An electronics tray of less than 1 kg slides about 300 mm into an aluminium tube of 122 mm bore, bolted only at its rear; this part carries its front end in the bore. Measured from the tube's axis, the tray's front tab has two M4 holes 12 mm to either side and 49 mm down. Boards and wires fill the space above the tray, whose top lies 30 mm below the axis, and that space must stay open from the front. The vehicle shakes and is hauled up on end, the tube is dry inside, and 200 are needed a year.

Acetal slides on the aluminium bore without scratching it, and a flat shape can be laser-cut from 5 mm sheet with no tooling.

The outside is 121.4 mm across, 0.6 mm under the bore. Its centre lies 0.25 mm below the tube's axis, so the ring's lowest point comes within 0.05 mm of the bore when the tray is at its proper height. The tray then rests there instead of sagging at the front, and the play is left at the top.

A full disc would shut off the boards, so the middle is open and the hoop is about 6 mm wide. Below a line 42 mm under the axis the sheet stays solid. That foot takes the two 4.5 mm screw holes, with nearly 5 mm of material above them. The window's lower corners have 6 mm radii.

The part in CadQuery (millimetres):

```python
"""Tray ring. x across, y up from the hull's axis."""

import cadquery as cq

CLEAR = {2: 2.4, 3: 3.4, 4: 4.5, 5: 5.5, 6: 6.6, 8: 9}  # clearance holes
HULL_D = 127
HULL_R = HULL_D / 2
TRAY_SCREWS = [(-12, -49), (12, -49)]  # across and up from the hull's axis
TRAY_RING_R, TRAY_RING_W, TRAY_RING_T, TRAY_RING_FOOT, TRAY_RING_DROP = 60.7, 6, 5, -42, 0.25  # it rests in the hull's bore and carries the tray's front end


below_foot = (
    cq.Workplane("XY")
    .center(0, TRAY_RING_FOOT - HULL_R / 2)
    .rect(HULL_D, HULL_R)
    .extrude(TRAY_RING_T)
)
window = (
    cq.Workplane("XY")
    .circle(TRAY_RING_R - TRAY_RING_W)
    .extrude(TRAY_RING_T)
    .cut(below_foot)
    .edges("|Z")
    .edges("<Y")
    .fillet(TRAY_RING_W)
)
screws = cq.Workplane("XY").pushPoints(TRAY_SCREWS).circle(CLEAR[4] / 2).extrude(TRAY_RING_T)

result = (
    cq.Workplane("XY")
    .center(0, -TRAY_RING_DROP)
    .circle(TRAY_RING_R)
    .extrude(TRAY_RING_T)
    .cut(window)
    .cut(screws)
)
```
